- Holds the driving magnets of a magnetic coupling, closes their magnetic circuit and keeps stray field out of the room.
- Datum: front end, z = 0.
- Magnets: 40 blocks, 7 x 4 x 40 mm, poles alternating, about 0.8 T. Their inner faces must lie 45.2 mm from the axis.
- End plates clamp the ring at z = 0 and z = 40.2. Their lips reach 2 mm inwards under the magnets.
- Housing: a sleeve of 116 mm bore, slid over the ring.
- A cover behind the rear plate has two 5.1 mm holes on 107.5 mm, at 45° and 225°, from z = 42.7 to 49.2, to back up the clamping. The rear plate has 5.5 mm clearance holes in line with them.
- Torque 42 Nm.
- Indoor air, baked at 250 °C.
- 150 a year.

Mild steel carries flux better than magnetic stainless steel, and in air a nickel plate is enough against rust. S235 it is.

The ring is turned to 115.9 mm, which leaves room for the plating in the 116 mm sleeve. Inside, 40 flats are milled 49.2 mm from the axis, so that 4 mm magnets end at 45.2 mm. Each flat is 7.7 mm wide, and neighbouring 7 mm magnets still clear each other at their inner faces.

That leaves 8.75 mm of steel behind the flats. Half a pole's flux gives 3.5 × 0.8 / 8.75 = 0.3 T, far from saturation, so little field escapes.

Clamping normally carries the torque. As a back-up, two 4.98 mm holes, 14 mm deep, take 5 mm dowels that project into the cover. If the clamping slipped, each would carry 42 / (2 × 0.05375) = 390 N.

The model, in CadQuery:

```python
"""Outer flux ring."""

import math

import cadquery as cq

EDGE = 0.5
TIGHT = 0.02
POLES, MAGNET_L, MAGNET_PLAY = 40, 40, 0.1
OUTER_SEAT_R = 49.2
THIMBLE_BORE = 116
PINS = 2
PIN_PCD = 107.5
PIN_FIRST = 45
PIN_D = 5
PIN_HOLE_L = 14
RING_L = MAGNET_L + 2 * MAGNET_PLAY
PIN_HOLE_D = PIN_D - TIGHT
OUTER_RING_D = THIMBLE_BORE - 0.1  # room for its nickel plate

corner_r = OUTER_SEAT_R / math.cos(math.pi / POLES)
seat_corners = [
    (
        corner_r * math.cos(2 * math.pi * i / POLES),
        corner_r * math.sin(2 * math.pi * i / POLES),
    )
    for i in range(POLES)
]

ring = (
    cq.Workplane("XY")
    .circle(OUTER_RING_D / 2)
    .extrude(RING_L)
    .edges("%CIRCLE")
    .chamfer(EDGE)
    .faces(">Z")
    .workplane(origin=(0, 0, RING_L))
    .polyline(seat_corners)
    .close()
    .cutThruAll()
    .polarArray(PIN_PCD / 2, PIN_FIRST, 360, PINS)
    .hole(PIN_HOLE_D, PIN_HOLE_L)
)

result = ring
```
